A motor lead about 6 mm thick passes through the middle of a robot's wrist reducer, whose hollow input shaft spins round it at up to 3,500 rpm. The lead needs a guard that stays still with the wrist. The guard mounts on the wrist's web, whose outer face is zero; distances go into the reducer. The web has a 20 mm hole and is held by twelve M3 screws on a 40 mm circle, whose heads are 3 mm high. They lie in a recess 54 mm across and 5 mm deep, and must not stand out of it. The spinning shaft has a 19 mm bore and starts at 4 mm. The pulley and its screw heads on the far end spin up to 66 mm. A fixed cover at 76 mm leaves the lead its space to turn aside. 400 a year.

The guard is a thin tube with a flange. The wrist's own twelve screws hold the flange, so it needs no fastening of its own. It is turned from 6061-T6 bar in one piece, and the flange is then drilled.

The tube is 18 mm outside, which leaves 0.5 mm all round inside the spinning shaft. Its bore is 15.5 mm, so the wall is 1.25 mm and the lead lies loosely and can twist. It reaches 66.5 mm, just past the last spinning screw heads, and leaves 9.5 mm to the cover for the lead's turn.

The flange is 48 mm across and 1.2 mm thick. With the 3 mm screw heads on top it fills 4.2 mm of the 5 mm recess. Joint torque goes from web to reducer and not through the tube, so the flange only has to bear the screws' clamping. The part is tumbled, because a sharp rim at either end would cut the lead.

CAD program (CadQuery, mm):

```python
"""Wrist tube. The web's outer face lies at z = 25, and the tube runs from there into the reducer toward -z."""

import cadquery as cq

LEAD_IN = 0.5
CLEAR = {3: 3.4, 4: 4.5, 5: 5.5, 6: 6.6, 8: 9, 10: 11, 16: 18}
BEND_OUTPUT_Z = 20
BEND_INPUT_Z = -35.5
BEND_BORE = 19
WRIST_WEB, WRIST_TUBE_FLANGE = 5, 1.2

WRIST_TUBE_Z = BEND_OUTPUT_Z + WRIST_WEB
TUBE_END_Z = BEND_INPUT_Z - 6
TUBE_OUTSIDE, TUBE_INSIDE = BEND_BORE - 1, BEND_BORE - 3.5
TUBE_WALL = (TUBE_OUTSIDE - TUBE_INSIDE) / 2

# tube, flange and bore
piece = (
    cq.Workplane("XY", origin=(0, 0, TUBE_END_Z))
    .circle(TUBE_OUTSIDE / 2)
    .extrude(WRIST_TUBE_Z - TUBE_END_Z)
    .faces(">Z")
    .workplane()
    .circle(48 / 2)
    .extrude(WRIST_TUBE_FLANGE)
    .faces(">Z")
    .workplane()
    .hole(TUBE_INSIDE)
)

# a lead-in on each square outer edge
piece = (
    piece.faces("<Z")
    .edges()
    .chamfer(min(LEAD_IN, 0.25 * TUBE_WALL))
    .edges(cq.selectors.RadiusNthSelector(-1))
    .chamfer(min(LEAD_IN, 0.25 * WRIST_TUBE_FLANGE))
    .faces(">Z")
    .edges(cq.selectors.RadiusNthSelector(0))
    .chamfer(LEAD_IN)
)

# clearance holes for the wrist bolts
result = (
    piece.faces(">Z")
    .workplane(origin=(0, 0, 0))
    .polarArray(40 / 2, 0, 360, 12)
    .hole(CLEAR[3])
)
```
